- A bright accent on the darker painted armour of a robot's chest, on the left flank below the arm.
- It lies on a 3 mm plastic shell that curves and leans outward by about 25° toward the top.
- Datum, seen from the side: the front one of two screw points; y back, z up. The second is at (26, 0). Both take 2.2 mm tapping screws, square to the surface.
- The shell ends at z = −18 to −16 below. Its front edge runs from (−10, −18) to (−18, 22), and its lower rear edge rises from (28, −16) to (56, 0).
- No load but touch. The hanging arm is close, so it should stay low on the surface.
- 60 a year are needed.

Making the accent a piece of its own lets it be sprayed in its own colour, with no masking on the big shell.

It is 1.5 mm thick, and its back is the shell's own surface, so it lies flat on a double curve. A bent sheet would fit only one of the two curvatures. Sintered PA12 gives that shape without a tool; it is sanded and painted.

The outline is a four-sided plate, about 48 × 27 mm seen from the side, with corners rounded 3 to 4 mm. It keeps inside the shell's edges all round. The two 2.4 mm holes follow the surface's direction at each point, so the screw heads sit square. A 4.5 mm screw leaves 3 mm in the shell, the whole of its wall.

The part in CadQuery (millimetres):

```python
"""Flank plate left, drawn in its place on the chest: x points out to the left, and the brief's datum lies at y = -48, z = 1212."""

import math
import cadquery as cq

FAR = 400  # past any piece
RELIEF = 1.5
TORSO = [(1174, -101, 42, -98, 72, -70, 88, -12, 60), (1205, -115, 44, -112, 83, -80, 102, -16, 67), (1235, -126, 46, -123, 95, -93, 116, -26, 75),
         (1270, -131, 52, -127, 105, -98, 125, -38, 81), (1305, -126, 58, -122, 106, -95, 126, -38, 83), (1335, -105, 70, -100, 104, -77, 118, -26, 82),
         (1357, -81, 77, -73, 96, -58, 106, -16, 79), (1384, -65, 70, -60, 92, -49, 102, -10, 71), (1410, -55, 66, -52, 89, -45, 99, -8, 61)]
FLANK_PLATE, FLANK_SCREWS = [(-55, 1199), (-24, 1200), (-6, 1218), (-59, 1227)], [(-48, 1212), (-22, 1212)]  # seen from the side
CLEAR = 2.4  # ISO 273, medium
SCREW_DEPTH = 6


def flipped(points):
    return [(-p[0], *p[1:]) for p in reversed(points)]


def mitres(ring):
    """At each point of a closed ring, the inward step that moves both of its edges in by one."""
    pairs = list(zip(ring, ring[1:] + ring[:1]))
    sense = math.copysign(1, sum(a.x * b.y - a.y * b.x for a, b in pairs))
    normals = [cq.Vector(a.y - b.y, b.x - a.x, 0).normalized() * sense for a, b in pairs]
    return [(a + b) * (1 / (1 + a.dot(b))) for a, b in zip(normals[-1:] + normals[:-1], normals)]


def row_at(rows, z):
    """The row at z, on curves that pass through the given rows and never overshoot them."""
    def rate(i, c):
        i = min(max(i, 0), len(rows) - 2)
        return (rows[i + 1][c] - rows[i][c]) / (rows[i + 1][0] - rows[i][0])

    def slope(i, c):
        p, q = rate(i - 1, c), rate(i, c)
        return 2 * p * q / (p + q) if p * q > 0 else 0

    k = min(max(sum(r[0] <= z for r in rows) - 1, 0), len(rows) - 2)
    h = rows[k + 1][0] - rows[k][0]
    t = (z - rows[k][0]) / h
    return [z, *((1 + 2 * t) * (1 - t) ** 2 * rows[k][c] + t * (1 - t) ** 2 * h * slope(k, c) + t * t * (3 - 2 * t) * rows[k + 1][c]
                 + t * t * (t - 1) * h * slope(k + 1, c) for c in range(1, len(rows[0])))]


def levels(rows, count):
    """Heights at even steps along a body's outline, so that they crowd where it closes."""
    low, high = rows[0][0], rows[-1][0]
    fine = [row_at(rows, low + (high - low) * k / 300) for k in range(301)]
    run = [0]
    for a, b in zip(fine, fine[1:]):
        run.append(run[-1] + math.hypot(b[0] - a[0], 0.7 * max(abs(v - u) for u, v in zip(a[1:5], b[1:5]))))
    table = [(s, r[0]) for s, r in zip(run, fine)]
    return [row_at(table, run[-1] * k / (count - 1))[1] for k in range(count)]


def inset(rings, wall, most=2.6):
    """Level rings moved in by a wall's thickness, and further where the surface slopes."""
    moved = []
    for k, ring in enumerate(rings):
        rises = [b - a for a, b in zip(rings[max(k - 1, 0)], rings[min(k + 1, len(rings) - 1)])]
        moved.append([p + step * (wall * min(math.hypot(1, rise.dot(step.normalized()) / rise.z), most))
                      for p, step, rise in zip(ring, mitres(ring), rises)])
    return moved


def torso(wall=0):
    """The chest: a flat breast panel between two creases, and one sweep round flanks and back."""
    rings = []
    for z in levels(TORSO, 18):
        _, bone, xc, yc, xb, yb, xf, yf, spine = row_at(TORSO, z)
        half = [(xc, yc), (xb, yb), (xf, yf), (0.96 * xf, 0.35 * spine), (0.68 * xf, 0.86 * spine)]
        rings.append([cq.Vector(x, y, z) for x, y in [(0, bone), *half, (0, spine), *flipped(half)]])
    knots = [0, 0.8, 1.8, 2.9, 3.8, 5.2, 6.6, 7.5, 8.6, 9.6, 10.4]
    return cq.Solid.makeLoft([
        cq.Wire.assembleEdges([
            cq.Edge.makeSpline([r[-1], r[0], r[1]], parameters=[0, 1, 2]),
            cq.Edge.makeSpline(r[1:], parameters=knots),
        ])
        for r in inset(rings, wall)
    ])


outer = torso(-RELIEF)
sweep = max(outer.Faces(), key=lambda f: f.Area())  # flanks and back

plate = (
    cq.Workplane("YZ")
    .polyline(FLANK_PLATE).close()
    .extrude(FAR)
    .edges("|X").edges("not >Y").fillet(3)
    .edges("|X").edges(">Y").fillet(4)
)

flank = cq.Workplane(obj=outer).intersect(plate).cut(cq.Workplane(obj=torso()))

# screw holes, square to the outer surface
for y, z in FLANK_SCREWS:
    inside = cq.Edge.makeLine(cq.Vector(0, y, z), cq.Vector(FAR, y, z)).intersect(outer)
    at = max((v.Center() for v in inside.Vertices()), key=lambda p: p.x)
    normal = sweep.normalAt(at)
    along = normal * -math.copysign(1, normal.x)
    hole = (
        cq.Workplane(cq.Plane(origin=at.toTuple(), normal=along.toTuple()))
        .workplane(offset=-1)
        .circle(CLEAR / 2)
        .extrude(SCREW_DEPTH + 1)
    )
    flank = flank.cut(hole)

result = flank
```
